A bench shaker's controls sit in a housing at the front of its base, read and pressed from above.
- It carries a 318 × 89 mm stuck-on key overlay. From the overlay's top middle, in mm, these pass through:
  - a 108 × 31 lens at (−43.5, −29)
  - key stems at x −90, −54, −18 (y −58); −72.5, −36.5, −0.5 (y −52 and −64); 20 (y −64)
  - 3 mm light pipes at (−81, −58), (−45, −58), (30, −64)
  - M3 display-board screws at (−104, −11), (38, −11) and, at y −71, x −104, −54, −18, 38.
- The board enters from behind.
- A shelf under its top has three M4 nuts, 119 mm apart, 6 mm ahead of the front rail's face.
- The front rail ends 135 mm left of the middle; the right rail's face is 177.5 mm right, and its front end lies 16 mm ahead of the front rail's face. Both are 116 mm high: a 96 mm swelling, its top edge rounded to 6 mm and its underside to 70 mm radius, over a 20 mm plinth set back 32 mm.
- Key force: about 4.3 N.
- Flame class V-0; wiped with 70% ethanol.
- 400 a year.

The pod must continue the rails' rounded sides and turn them into a curved front with a flat key panel. Folded sheet can't take that shape, so it is moulded, in PC-ABS of class V-0. Its resistance to ethanol is still to be tested.

The back is open, so the board goes in there and the mould draws that way. The sides taper by 1° for it. The walls are 3 mm, with inside corners rounded to 1.5 mm.

The panel slopes at 27° over 94 mm of depth. That gives a face of 94 / cos 27° = 105 mm, enough for the 89 mm overlay and a margin. The front is an arc of 690 mm radius.

Holes for keys, light pipes and screws stand square to the slope, across the draw. They are drilled afterwards, which saves slides in the mould. The M3 holes are countersunk, so the overlay lies flat over the screws. Three 4.5 mm holes in the level top meet the shelf's nuts.

CAD program (CadQuery, mm):

```python
"""Pod.

The origin lies on the bench, 160 mm left of the pod's middle and 360 mm behind the front rail's face;
x runs right, y back and z up. PANEL has its origin at the overlay's top middle.
"""

import cadquery as cq
from math import cos, degrees, radians, sin, tan

M3_CLEAR = 3.4
M4_CLEAR = 4.5
NOSE_X, NOSE_Y, NOSE_R, EDGE_R, WALL = 337.5, -360, 70, 6, 3
PLINTH, PLINTH_Z, CHASSIS_TOP, BASE_TOP = 32, 12, 32, 128
SEAM = 0.3
DRAFT = 0.6
ROOT_R = WALL / 2
SHUT_OFF = 4
LEDGE = 48
FRONT_RAIL_END = 25
POD_X, POD_SEAM, POD_FRONT, POD_ARC, POD_R, POD_TAPER = 160, -376, -475, 690, 15, 1
SLOPE, SLOPE_Y, OVERLAY_Y, SKIRT_LEAN, SKIRT_Z, POD_PLINTH, POD_PLINTH_R = 27, -381, 6, 11, (52, 80), 25, 22
STRIP_SCREW_Y = -366
STRIP_PITCH = 119
READOUTS = [(x, -35.5) for x in (-79.5, -43.5, -7.5)]
KEYS = [(x + dx, y) for x, _ in READOUTS for dx, y in ((-10.5, -58), (7, -52), (7, -64))] + [(20, -64)]
LAMPS = [(-94, -25), (-81, -25), (-81, -58), (-45, -58), (30, -64)]
LENS_AT = (-43.5, -29)
LENS = (108, 31)
KEY_HOLE = 8.5
LAMP_HOLE = 3.1
DISPLAY_HOLES = [(-104, -11), (38, -11), (-104, -71), (-54, -71), (-18, -71), (38, -71)]
POD_BACK = NOSE_Y + PLINTH - SEAM
RIGHT = (1, 0, 0)
SIDES = (-1, 1)
STRIP_SCREWS = [(POD_X + i * STRIP_PITCH, STRIP_SCREW_Y) for i in (-1, 0, 1)]
PANEL = cq.Plane(
    origin=(POD_X, SLOPE_Y - OVERLAY_Y * cos(radians(SLOPE)), BASE_TOP - OVERLAY_Y * sin(radians(SLOPE))),
    xDir=RIGHT,
    normal=(0, -sin(radians(SLOPE)), cos(radians(SLOPE))),
)


def half_space(origin, normal):
    """All that lies on the side of a plane to which its normal points."""
    return cq.Workplane(cq.Plane(origin=origin, normal=normal)).rect(2000, 2000).extrude(1000)


def bull_nose(workplane, inset=0, reach=120, top=BASE_TOP):
    """The base's swelling in section, measured inward from the nose."""
    return (
        workplane.moveTo(inset, top - inset)
        .lineTo(inset, CHASSIS_TOP + NOSE_R)
        .tangentArcPoint((NOSE_R, CHASSIS_TOP + inset), relative=False)
        .lineTo(reach, CHASSIS_TOP + inset)
        .lineTo(reach, top - inset)
        .close()
    )


def inside_corners(part):
    """The edges at which two walls of a moulding meet in a hollow corner."""
    solid = part.solids().val()
    faces = [(face, face.Edges()) for face in solid.Faces()]
    found = []
    for edge in solid.Edges():
        if edge.Length() <= 2 * WALL:
            continue
        middle = edge.positionAt(0.5)
        a, b = (face.normalAt(middle).normalized() for face, edges in faces if any(edge.isSame(e) for e in edges))
        if degrees(a.getAngle(b)) > 30 and solid.isInside(middle + (a - b) * 0.1):
            found.append(edge)
    return found


def pod_body(inset=0):
    """The pod as a solid. It is drawn toward the back and a little downward, so its sides and floor taper."""
    half, centre = NOSE_X - POD_X, (POD_X, POD_FRONT + POD_ARC, 0)
    lean, chin = tan(radians(SKIRT_LEAN)), (0, POD_FRONT + 6, SKIRT_Z[0] + inset)
    back = NOSE_Y + PLINTH + 10

    body = cq.Workplane(
        obj=cq.Solid.makeCone(
            POD_ARC - inset - SKIRT_Z[1] * lean,
            POD_ARC - inset + (150 - SKIRT_Z[1]) * lean,
            150,
            pnt=cq.Vector(*centre),
        )
    )
    for s in SIDES:
        flank = (
            bull_nose(cq.Workplane("XZ", origin=(0, 150, 0)), inset, 2 * half + 20, 140)
            .extrude(300)
            .rotate((0, 0, 0), (0, 0, 1), 90 + s * (90 - POD_TAPER))
            .rotate((0, 0, 0), (1, 0, 0), -2 * DRAFT)
            .translate((POD_X + s * half, POD_SEAM, 0))
        )
        body = body.intersect(flank)
    body = body.intersect(half_space((POD_X, back, 0), (0, -1, 0))).intersect(half_space(chin, (0, 0.07, 1)))
    body = (
        body.edges()
        .filter(lambda e: e.Center().y < POD_FRONT + 40 and abs(e.startPoint().z - e.endPoint().z) > 10)
        .fillet(POD_R - inset)
    )

    body = body.intersect(half_space((POD_X, POD_SEAM, BASE_TOP - inset), (0, 0, -1)))
    body = body.intersect(half_space(PANEL.origin - PANEL.zDir * inset, PANEL.zDir * -1))
    body = (
        body.faces("%PLANE")
        .filter(lambda f: f.normalAt().z > 0.5)
        .edges()
        .filter(lambda e: e.geomType() != "LINE" or abs(e.startPoint().x - e.endPoint().x) < 100)
        .fillet(EDGE_R - inset)
    )

    side = half - PLINTH - inset
    corners = [
        (POD_X + s * (side + (y - POD_SEAM) * tan(radians(POD_TAPER))), y)
        for s, y in ((-1, POD_FRONT), (1, POD_FRONT), (1, back), (-1, back))
    ]
    plinth = (
        cq.Workplane("XY")
        .polyline(corners)
        .close()
        .extrude(60)
        .intersect(cq.Workplane("XY", origin=centre).circle(POD_ARC - POD_PLINTH - inset).extrude(60))
    )
    plinth = plinth.edges("|Z").filter(lambda e: e.Center().y < POD_SEAM).fillet(POD_PLINTH_R - inset)
    plinth = plinth.intersect(half_space((0, POD_SEAM, PLINTH_Z + inset), (0, tan(radians(2 * DRAFT)), 1)))
    return body.union(plinth)


def pod_room():
    """All that lies in front of the rails: the pod's back edge follows it."""
    back, ledge, lean = POD_BACK, NOSE_X - LEDGE - SEAM, tan(radians(SHUT_OFF))
    room = (
        cq.Workplane("XY", origin=(0, 0, -30))
        .polyline([
            (-60, POD_FRONT - 40),
            (380, POD_FRONT - 40),
            (380, POD_SEAM - SEAM),
            (ledge, POD_SEAM - SEAM),
            (ledge - (back - POD_SEAM) * lean, back),
            (-60, back),
        ])
        .close()
        .extrude(200)
    )
    rail = (
        bull_nose(cq.Workplane("YZ", origin=(-70, NOSE_Y - SEAM, 0)), top=180)
        .extrude(110)
        .intersect(half_space((FRONT_RAIL_END + SEAM, NOSE_Y, 0), (-1, lean, 0)))
    )
    return room.cut(rail)


def pod_window():  # under the overlay
    return (
        cq.Workplane(PANEL)
        .center(*LENS_AT)
        .rect(LENS[0] + 0.6, LENS[1] + 0.6)
        .extrude(-WALL)
        .edges(cq.selectors.ParallelDirSelector(PANEL.zDir))
        .fillet(3.3)
    )


def pod_shell():
    shell = pod_body().cut(pod_body(WALL)).cut(pod_window()).intersect(pod_room())
    return shell.newObject(inside_corners(shell)).fillet(ROOT_R)


result = (
    pod_shell()
    .copyWorkplane(cq.Workplane(PANEL))
    .pushPoints(KEYS)
    .hole(KEY_HOLE, WALL + 1)  # under the overlay
    .pushPoints(LAMPS[2:])
    .hole(LAMP_HOLE, WALL + 1)
    .pushPoints(DISPLAY_HOLES)
    .cskHole(M3_CLEAR, 2 * 3.4, 90, WALL + 1)
    .copyWorkplane(cq.Workplane("XY", origin=(0, 0, BASE_TOP)))
    .pushPoints(STRIP_SCREWS)
    .hole(M4_CLEAR, 8)
)
```
